Spray from a pallet robot's drive wheels must not reach the lift machinery beside them. Design the housing that stops it, 120 a year.

Measure x outward from the robot's middle, y from the axle and height from the ground. The tyre is 200 mm in diameter, from x = 315 to 365, with its axle at 100. Wheel and axle swing 2.5° each way with their arm, about a pivot at y = -240 and height 78, and so move 10.5 mm up and down.

Inboard of the tyre is a swing arm, 25 mm thick, whose outer face is at x = 307; from y = -50 to 50 it reaches from 50 to 150 in height. The gearbox passes from the arm into the wheel, with four screw heads around it that reach 43.5 mm from the axle in y and in height. The side wall's inner face is at x = 369; the wheel comes off outward through it.

The floor plate's top is at 42, with M4 threads at x = 340, y = ±124. It is open under the wheel, to y = ±98 outward of x = 312, and under the arm, to y = ±66 from there in to x = 264. The housing carries no load, but it gets wet daily.

Only 8 mm separates arm and tyre, so the inner wall has to be thin sheet. I use 2 mm aluminium 5052-H32, laser-cut and folded, which needs no coating against the wet. The wall lies from x = 309 to 311, with 2 mm to the arm and 4 mm to the tyre.

Five strips fold outward from this wall round the wheel and end 1 mm short of the side wall. Straight facets suit the press brake; their open corners are welded to keep water in. Inside, the arch is 220 mm wide and its roof is at 218 mm. The tyre rises to 210.5 mm, so 7.5 mm remains.

The gearbox needs a way through that moves with it. A slot 98 mm wide, open at the bottom and reaching up to 158 mm, clears the screw heads at full rise by about 2.5 mm: the upper head farther from the pivot rises 12 mm, to 155.5 mm.

Alone, this slot would let spray through to the lift. It stands open by 8 mm above the arm and 8 mm below it, and by about 20 mm at the ends of the swing. Spray would also rise through the floor's opening, which reaches 18 mm inboard of the arm. I therefore ask the swing arm's designer for two covers, which the arm still lacks. One is an aluminium angle 25 x 25 x 3 mm, 110 mm long, screwed to the arm's top with the upright leg flush with its outer face. The other is a tray of 2 mm aluminium under the arm, open downward and 25 mm deep, from x = 266 to 307 and y = -62 to 62, screwed on from below once the arm is in place. Both stay 2 mm clear of the arch. They cover the slot and the opening under the arm through the whole swing, with 2 to 6 mm of play round the tray: at full drop the angle still reaches up to 162 mm, and at full rise the tray still reaches down to 38 mm. The tray hangs 25 mm above the ground, and 12 mm at full drop. A little mist can still rise through the play round it, and without the two covers the arch doesn't keep the lift dry.

Water could also creep out through the 1 mm gap at the side wall and a 2 mm gap between the inner wall and the floor. I close both with a bead of polyurethane sealant before the wheel goes on. It has to be cut and laid anew whenever the arch comes out.

Two folded feet, each with a 5.5 mm hole, take the M4 screws.

The model, in FreeCAD:

```python
"""Wheel arch."""

import math
import FreeCAD as App
import Part
from FreeCAD import Vector

SKIN_T = 2
SEAM = 0.25
RELIEF = 0.5
FLOOR_Z = 42
WALL_T = 4
CORE_X = 373
ARCH_X, ARCH_Y, ARCH_TOP, ARCH_CUT, ARCH_SCREW = 309, 112, 220, 62, (340, 124)  # the housing that keeps the wheel's spray out of the lift bay
WHEEL_D = 200
AXLE_Z = WHEEL_D / 2
BEND_R = SKIN_T  # inside radius of the bends


def both_sides(half):
    return half + [(-x, y) for x, y in half[::-1]]


def slab(points, normal):
    """Sheet metal from the corners of its outer face; normal points away from the metal."""
    face = Part.Face(Part.makePolygon(points + points[:1]))
    return face.extrude(normal * -SKIN_T)


def bend(a, b, normal, turned, centre):
    """Turns the sheet's edge from a to b by 90 degrees, from one normal to the other.
    centre: how far the bend's axis lies from the outer face, along normal."""
    depth = normal * -SKIN_T
    edge = Part.Face(Part.makePolygon([a, b, b + depth, a + depth, a]))
    return edge.revolve(a + normal * centre, normal.cross(turned), 90)


INNER_X = CORE_X - WALL_T

low = FLOOR_Z + SKIN_T  # the gap under the inner wall is sealed, like the one at the side wall
shoulder = ARCH_TOP - ARCH_CUT
end_x = INNER_X - 1
foot_x = ARCH_X + 10
back = BEND_R + SKIN_T
band_x = ARCH_X + back
half_angle = math.radians(45 / 2)
seam = SKIN_T * math.tan(half_angle) + SEAM
inset = back * math.tan(half_angle)

forward, outward, upward = Vector(-1, 0, 0), Vector(0, 1, 0), Vector(0, 0, 1)
sloped = Vector(0, 1, 1).normalize()
way = Vector(0, -1, 1).normalize()

# Front
rim = both_sides([(ARCH_Y - back, low), (ARCH_Y - back, shoulder - inset), (ARCH_Y - ARCH_CUT - inset, ARCH_TOP - back)])
corners = [Vector(ARCH_X, y, z) for y, z in rim]
front = slab(corners, forward)

# Side wall and its foot
wall = slab([Vector(x, ARCH_Y, z) for x, z in [
    (band_x, low),
    (band_x, shoulder - seam),
    (end_x, shoulder - seam),
    (end_x, low + BEND_R),
    (foot_x + RELIEF, low + BEND_R),
    (foot_x - RELIEF, low),
]], outward)
wall_bend = bend(corners[0], corners[1] - upward * RELIEF, forward, outward, -back)
foot = Part.makeBox(end_x - foot_x, 20 - BEND_R, SKIN_T, Vector(foot_x, ARCH_Y + BEND_R, FLOOR_Z))
foot_bend = bend(Vector(foot_x + RELIEF, ARCH_Y, low + BEND_R), Vector(end_x, ARCH_Y, low + BEND_R), outward, upward, BEND_R)

# Slope
a = Vector(band_x, ARCH_Y, shoulder) + way * seam
b = Vector(band_x, ARCH_Y - ARCH_CUT, ARCH_TOP) - way * seam
across = Vector(end_x - band_x, 0, 0)
slope = slab([a, b, b + across, a + across], sloped)
slope_bend = bend(corners[1] + way * RELIEF, corners[2] - way * RELIEF, forward, sloped, -back)

# Top
top_y = ARCH_Y - ARCH_CUT - seam
top = Part.makeBox(end_x - band_x, 2 * top_y, SKIN_T, Vector(band_x, -top_y, ARCH_TOP - SKIN_T))
top_bend = bend(corners[2] - outward * RELIEF, corners[3] + outward * RELIEF, forward, upward, -back)

side = [wall, wall_bend, foot, foot_bend, slope, slope_bend]
other_side = [s.mirror(Vector(0, 0, 0), outward) for s in side]
arch = front.multiFuse([top, top_bend] + side + other_side).removeSplitter()

# the gearbox rises and falls in this; an angle and a tray, which the arm still lacks, must cover it
window = Part.makeBox(SKIN_T, 98, AXLE_Z + 58, Vector(ARCH_X, -49, 0))
window = window.makeFillet(8, [e for e in window.Edges if e.BoundBox.XLength > SKIN_T / 2])
holes = [Part.makeCylinder(5.5 / 2, SKIN_T, Vector(ARCH_SCREW[0], s * ARCH_SCREW[1], FLOOR_Z)) for s in (-1, 1)]
for tool in [window] + holes:
    arch = arch.cut(tool)

result = arch.removeSplitter()
Part.show(result)
```
